Loose cables inside a balancing robot could drift into spinning motors. One support a year is needed, standing on a circuit board and holding four cables in free space.

Origin on the board's surface, z away from it:
- The board is 1.6 mm thick, with 3.2 mm holes at (0, ±7).
- Motor cables, 7.4 mm thick, by centre line:
  - A passes (7.7, −28, 72) along z.
  - B passes (−14, −35.7, 50) along x.
  - C passes (−7.7, −14, 62) along y, then (−7.7, 12, 76) along z.
- The power lead, two 3.2 mm cores side by side in y, passes (5.6, 0, 50) along z.
- Cables are fastened last, with the robot nearly closed, and must come off again for service.
- The support must not conduct or cut into insulation.

Each cable has a set place and direction, so the post gives each one a bar that runs alongside it. An ordinary cable tie round bar and cable then holds it, and can be cut for service.

All bars are 8 mm square. A stem rises from the foot and carries the power lead, whose two cores lie side by side on one flat face. An arm at z = 62 carries cable C, which then follows a leg at y = 12. A second leg at y = −28 carries A, and a spur that stands 14 mm out from it carries B. Both legs end at z = 80, beyond the highest tie.

PETG insulates, and printing suits a single branched piece. It is printed lying flat, so the beads run along stem, arm and legs, where bending pulls. Only the short spur stands across the layers. The foot is 22 mm long and 9 mm high, with two 2.3 mm pilot holes for tapping screws through the board. Radii of 2 mm ease the corners at both ends of the stem.

On sharp outer edges, a cable that bends away from its bar would chafe, and the post would miss the need to spare the insulation. The long edges and free ends of all bars therefore have a 1 mm chamfer. That leaves flats 6 mm wide, on which the power lead's two cores still rest: flush with the bar's sides, they are 4.8 mm apart between centres and touch it 2.4 mm either side of its middle.

The part in CadQuery (millimetres):

```python
"""Cable post. A stem, an arm with two legs, and a spur: each cable is tied along one of these bars."""

import cadquery as cq

TAPPING_PILOT = 2.3
PITCH = 2.54
POST_BAR = 8
POST_FOOT = (22, 9)
POST_SCREWS = 14
POST_ARM_H = 62
POST_LEGS = (12, -28)
POST_LEG_END = 80
POST_SPUR_H = 50
POST_SPUR_L = 18
POST_BLEND = 2
POST_BREAK = 1  # spares the insulation where a cable bends away from its bar


def row(count, pitch=PITCH):
    return [(k - (count - 1) / 2) * pitch for k in range(count)]


def near(body, *points):
    """The body's edges along X that lie nearest to the points."""
    edges = body.edges("|X")
    return [edges.edges(cq.selectors.NearestToPointSelector((0, *point))).val() for point in points]


def both_sides(x, y):
    return (x, y), (-x, y)


POST_HOLES = [(0, y) for y in row(2, POST_SCREWS)]

near_leg, far_leg = POST_LEGS
half_bar = POST_BAR / 2
half_foot = POST_FOOT[0] / 2
arm_bottom, arm_top = POST_ARM_H - half_bar, POST_ARM_H + half_bar
far_leg_start = POST_SPUR_H - half_bar

post = (
    cq.Workplane("YZ", origin=(-half_bar, 0, 0))
    .polyline(
        [
            (-half_foot, 0),
            (half_foot, 0),
            (half_foot, POST_FOOT[1]),
            (half_bar, POST_FOOT[1]),
            (half_bar, arm_bottom),
            (near_leg + half_bar, arm_bottom),
            (near_leg + half_bar, POST_LEG_END),
            (near_leg - half_bar, POST_LEG_END),
            (near_leg - half_bar, arm_top),
            (far_leg + half_bar, arm_top),
            (far_leg + half_bar, POST_LEG_END),
            (far_leg - half_bar, POST_LEG_END),
            (far_leg - half_bar, far_leg_start),
            (far_leg + half_bar, far_leg_start),
            (far_leg + half_bar, arm_bottom),
            (-half_bar, arm_bottom),
            (-half_bar, POST_FOOT[1]),
            (-half_foot, POST_FOOT[1]),
        ]
    )
    .close()
    .extrude(POST_BAR)
)
post = post.newObject(
    near(post, *both_sides(half_bar, POST_FOOT[1]), *both_sides(half_bar, arm_bottom))
).fillet(POST_BLEND)
lower_corners = [(near_leg + half_bar, arm_bottom), *[(far_leg + side, far_leg_start) for side in (-half_bar, half_bar)]]
post = post.newObject(
    post.edges("|X").edges(">Z").vals() + near(post, *lower_corners)
).chamfer(POST_BREAK)

# The foot's base stays square and stands on its full width
post = (
    post.edges()
    .filter(lambda edge: abs(edge.Center().x) > POST_BAR / 4 and edge.Center().z > POST_FOOT[1])
    .chamfer(POST_BREAK)
)

spur = (
    cq.Workplane("YZ", origin=(0, far_leg, POST_SPUR_H))
    .rect(POST_BAR, POST_BAR)
    .extrude(-POST_SPUR_L)
    .edges("|X")
    .chamfer(POST_BREAK)
)
post = post.union(spur).faces("<X").edges().chamfer(POST_BREAK)

holes = cq.Workplane("XY").pushPoints(POST_HOLES).circle(TAPPING_PILOT / 2).extrude(POST_FOOT[1])
result = post.cut(holes)
```
